- Carries the two cams of a rope cleat. Heights count from the seat it is screwed to.
- Two M5 screws at 38 mm centres pass down through the cam pivots.
- A 2.2 mm cover lies beneath, and a cap seats on each pivot at 27.2 mm. Both have plugs 7.08 mm across and 3 mm long that press in on the screw axes. The cover also has a tab at each end, 4 mm wide and 2.4 mm high, that stands up into the base's end wall.
- Each cam runs on two rows of twelve 3 mm balls: centres at 6.8 mm radius, 12.0 mm high, and at 6.4 mm radius, 24.2 mm high. Cam undersides are at 11.3 mm.
- Each cam has a 3 mm peg on a 12 mm radius, which reaches down to 5.7 mm and swings 45 degrees. Shut, it stands 10 degrees off the line between the pivots, on the side toward which the load pulls; it opens across that line. Its open end needs a stop; its shut end must stay free.
- Each peg's torsion spring, 13.4 mm outside, lies between 2.7 and 7.4 mm and needs a wall to push on.
- Load: 500 N along the rope, 17 mm high.
- Width limit 65 mm; salt water; 2,000 a year.

Posts, spring room and curved slots in one rigid piece suit die casting. I use A380, hard anodised; its copper is a risk in salt water that needs a test.

The rope's wedging at about 22 degrees puts 250 / sin 22° = 667 N on each post, 6.5 mm above its root. The post is 10.4 mm thick there with a 5.7 mm bore, so it sees about 43 MPa. Posts taper 1.5 degrees. The screw bore is narrowest partway up, so that cores can draw from both ends, and 7.0 mm seats are then drilled for the plugs.

The body is 63.2 mm long and hollow below, with 2 mm walls that the springs push on and a 2.7 mm roof. Two slots through the roof clear the pegs by 0.5 mm a side. One end stops the open cam; the other runs 6 degrees past shut, so no peg takes the snap. A low lip round each post keeps the lower balls in place during assembly.

CAD program (FreeCAD, mm):

```python
"""Cleat base."""

import FreeCAD as App
import Part
from FreeCAD import Vector
from math import cos, degrees, radians, sin, tan

PLAY = 0.1
M5_CLEAR = 5.3
BALL_LIP = 0.4  # keeps a row of balls in its track while the next piece goes on
CLEAT_HALF, BASE_R, BASE_WALL, BASE_ROOF, CAST_DRAFT = 19, 12.6, 2, 2.7, 3
COVER, BASE_TOP, TAB_WIDTH, TAB_HEIGHT = 2.2, 10.5, 4, 2.4
CAM_OPEN = 45
CAM_OVERRUN, PEG_PLAY = 6, 0.5  # the cams shut on each other and bear on their posts, with their pegs clear in the slots
CAM_POST_R, CAM_POST_TOP, BOSS_R, BORE_WAIST, POST_DRAFT = 5.2, 27.2, 5, 14.7, 1.5  # posts, and the bosses under them
PLUG_HOLE = 7
PLUG = 3
CAM_BALL = 3
CAM_ROWS = (BASE_TOP + 1.5, 24.2)
PEG_D = 3
PEG_R = 12
PEG_ANGLE = 100

ORIGIN, UP = Vector(0, 0, 0), Vector(0, 0, 1)


def polar(r, angle, centre=(0, 0)):
    return centre[0] + r * cos(radians(angle)), centre[1] + r * sin(radians(angle))


def turned(points, angle=360):
    """A profile of (radius, z) points, turned about the z axis from +x."""
    corners = [Vector(r, 0, z) for r, z in points]
    return Part.Face(Part.makePolygon(corners + corners[:1])).revolve(ORIGIN, UP, angle)


def drill_shape(d, depth):
    """What a drill takes out, downward from z = 0."""
    return turned([(0, 0), (d / 2, 0), (d / 2, -depth), (0, -depth - d / 2 / tan(radians(59)))])


def drafted_bar(half_width, half_length, height):
    """A bar along y, standing on the floor, with drafted sides."""
    top = half_width - height * tan(radians(CAST_DRAFT))
    corners = [
        Vector(-half_width, -half_length, COVER),
        Vector(half_width, -half_length, COVER),
        Vector(top, -half_length, COVER + height),
        Vector(-top, -half_length, COVER + height),
    ]
    return Part.Face(Part.makePolygon(corners + corners[:1])).extrude(Vector(0, 2 * half_length, 0))


def drafted_oblong(r, height, rounding):
    """A round-ended block on the floor, drafted, with its top edge rounded."""
    top = r - height * tan(radians(CAST_DRAFT))
    end = Part.makeCone(r, top, height, Vector(0, CLEAT_HALF, COVER), UP, 180)
    block = drafted_bar(r, CLEAT_HALF, height)
    block = block.multiFuse([end, end.rotated(ORIGIN, UP, 180)]).removeSplitter()
    rim = [e for e in block.Edges if e.CenterOfMass.z > COVER + height - 0.01]
    return block.makeFillet(rounding, rim)


def post_radius(z):
    return CAM_POST_R - (z - BASE_TOP) * tan(radians(POST_DRAFT))


def ball_circle(z):
    return post_radius(z) + CAM_BALL / 2 + PLAY


def peg_slot(z):
    """The curved slot for one cam's peg, through the roof from z up."""
    post = (0, -CLEAT_HALF)
    spare = degrees(PEG_PLAY / PEG_R)
    first = PEG_ANGLE - CAM_OPEN + spare
    last = PEG_ANGLE + CAM_OVERRUN - spare
    top = PEG_D / 2 + PEG_PLAY
    bottom = top + BASE_ROOF * tan(radians(CAST_DRAFT))

    slot = turned([
        (PEG_R - bottom, 0),
        (PEG_R + bottom, 0),
        (PEG_R + top, BASE_ROOF),
        (PEG_R - top, BASE_ROOF),
    ], last - first)
    slot = slot.rotated(ORIGIN, UP, first).translated(Vector(*post, z))
    half_round = Part.makeCone(bottom, top, BASE_ROOF, ORIGIN, UP, 180)
    ends = [
        half_round.rotated(ORIGIN, UP, turn).translated(Vector(*polar(PEG_R, angle, post), z))
        for angle, turn in ((first, first + 180), (last, last))
    ]
    return slot.multiFuse(ends).removeSplitter()


def cleat_casting():
    roof, waist, lean = BASE_TOP - BASE_ROOF, BORE_WAIST, tan(radians(CAST_DRAFT))
    ends = [(0, -CLEAT_HALF), (0, CLEAT_HALF)]

    base = drafted_oblong(BASE_R, BASE_TOP - COVER, 0.6)
    room = drafted_oblong(BASE_R - BASE_WALL, roof - COVER, 0.8)
    # notches for the cover's tabs
    notches = drafted_bar(TAB_WIDTH / 2 + PLAY, 2 * CLEAT_HALF, TAB_HEIGHT + PLAY)
    base = base.cut(room).cut(notches)

    bosses = [
        Part.makeCone(BOSS_R, BOSS_R + (roof - COVER) * lean, roof - COVER, Vector(x, y, COVER))
        for x, y in ends
    ]
    posts = [
        Part.makeCone(CAM_POST_R, post_radius(CAM_POST_TOP), CAM_POST_TOP - BASE_TOP, Vector(x, y, BASE_TOP))
        for x, y in ends
    ]
    base = base.multiFuse(bosses + posts).removeSplitter()
    roots = [
        e for e in base.Edges
        if isinstance(e.Curve, Part.Circle)
        and roof - 0.01 < e.CenterOfMass.z < BASE_TOP + 0.01
        and abs(e.Curve.Radius - CAM_POST_R) < 0.4
    ]
    base = base.makeFillet(0.6, roots)

    bore = turned([
        (0, COVER),
        (M5_CLEAR / 2 + (waist - COVER) * lean, COVER),
        (M5_CLEAR / 2, waist),
        (M5_CLEAR / 2 + (CAM_POST_TOP - waist) * lean, CAM_POST_TOP),
        (0, CAM_POST_TOP),
    ])
    for x, y in ends:
        # lip round the lower balls
        lip = Part.makeTorus(ball_circle(CAM_ROWS[0]) + CAM_BALL / 2, BALL_LIP, Vector(x, y, BASE_TOP))
        base = base.fuse(lip).cut(bore.translated(Vector(x, y, 0)))

    # the slot's end stops the open cam
    slot = peg_slot(roof)
    return base.cut(slot).cut(slot.mirror(ORIGIN, Vector(0, 1, 0)))


base, seat = cleat_casting(), drill_shape(PLUG_HOLE, PLUG + 0.5)
for y in (-CLEAT_HALF, CLEAT_HALF):
    base = base.cut(seat.translated(Vector(0, y, CAM_POST_TOP)))
    base = base.cut(seat.mirror(ORIGIN, UP).translated(Vector(0, y, COVER)))

result = base.removeSplitter()
Part.show(result)
```
